A drone's folding propeller needs its top closed, so that two blades stay on their pivots. The pivots are 8 mm posts 42 mm apart with M3 threads in their tops; a wave spring 16 mm across pushes up with 30 N round each, the blades lift at most 37 N together, and each pulls its post outward with about 0.8 kN. Midway between the posts a 3.96 mm shaft end rises 2.5 mm above their tops, and 6 mm to either side of it, square to the posts' line, lie the heads of two M3 screws that a 2 mm hex key must reach with the closure in place; the yearly need is 800.

Besides keeping the blades down, this piece can tie the tops of both posts, so that they share the blades' pull with the part below instead of standing alone. That asks for a stiff flat strip, laser-cut from 2.5 mm 6061.

Round each post it is 16 mm wide, which covers the spring fully. The middle is 22 mm wide, because three holes lie side by side there, and tangents join the circles.

The post screws pass through 3.4 mm holes. The middle hole is 4.4 mm, loose on the shaft's end: the post screws already place the plate, and a close fit there would fight them. At 2.5 mm thick, the plate finishes level with the shaft. Two 4 mm holes let the key through to the screws beneath, so the whole propeller comes off in one piece.

The model, in CadQuery:

```python
"""Hub plate."""

from math import sqrt
import cadquery as cq

CLEAR = {2: 2.4, 2.5: 2.9, 3: 3.4, 3.9: 4.3, 4: 4.5}    # clearance holes
SHAFT_PILOT_D = 4
PIVOT_X = 21
HUB_D = 22
HUB_END_D = 16
HUB_PLATE_T = 2.5
HUB_SCREW_Y = 6
CENTRE = [(0, 0)]


def pair(x, y=0, about=(0, 0)):
    return [(about[0] + i * x, about[1] + i * y) for i in (-1, 1)]


YOKE_SCREWS = pair(0, HUB_SCREW_Y)

# The outline round three circles in a row, joined by tangents
s = (HUB_D - HUB_END_D) / 2 / PIVOT_X
c = sqrt(1 - s * s)
hub_x, hub_y = HUB_D / 2 * s, HUB_D / 2 * c
end_x, end_y = PIVOT_X + HUB_END_D / 2 * s, HUB_END_D / 2 * c
tip_x = PIVOT_X + HUB_END_D / 2

plate = (
    cq.Workplane("XY")
    .moveTo(-hub_x, hub_y)
    .threePointArc((0, HUB_D / 2), (hub_x, hub_y))
    .lineTo(end_x, end_y)
    .threePointArc((tip_x, 0), (end_x, -end_y))
    .lineTo(hub_x, -hub_y)
    .threePointArc((0, -HUB_D / 2), (-hub_x, -hub_y))
    .lineTo(-end_x, -end_y)
    .threePointArc((-tip_x, 0), (-end_x, end_y))
    .close()
    .extrude(HUB_PLATE_T)
    .faces(">Z")
    .workplane(origin=(0, 0, 0))
    .pushPoints(pair(PIVOT_X))
    .hole(CLEAR[3])
    .pushPoints(CENTRE)
    .hole(SHAFT_PILOT_D + 0.4)
    .pushPoints(YOKE_SCREWS)
    .hole(4)                           # a key reaches the two M3 screws beneath
)

result = plate
```
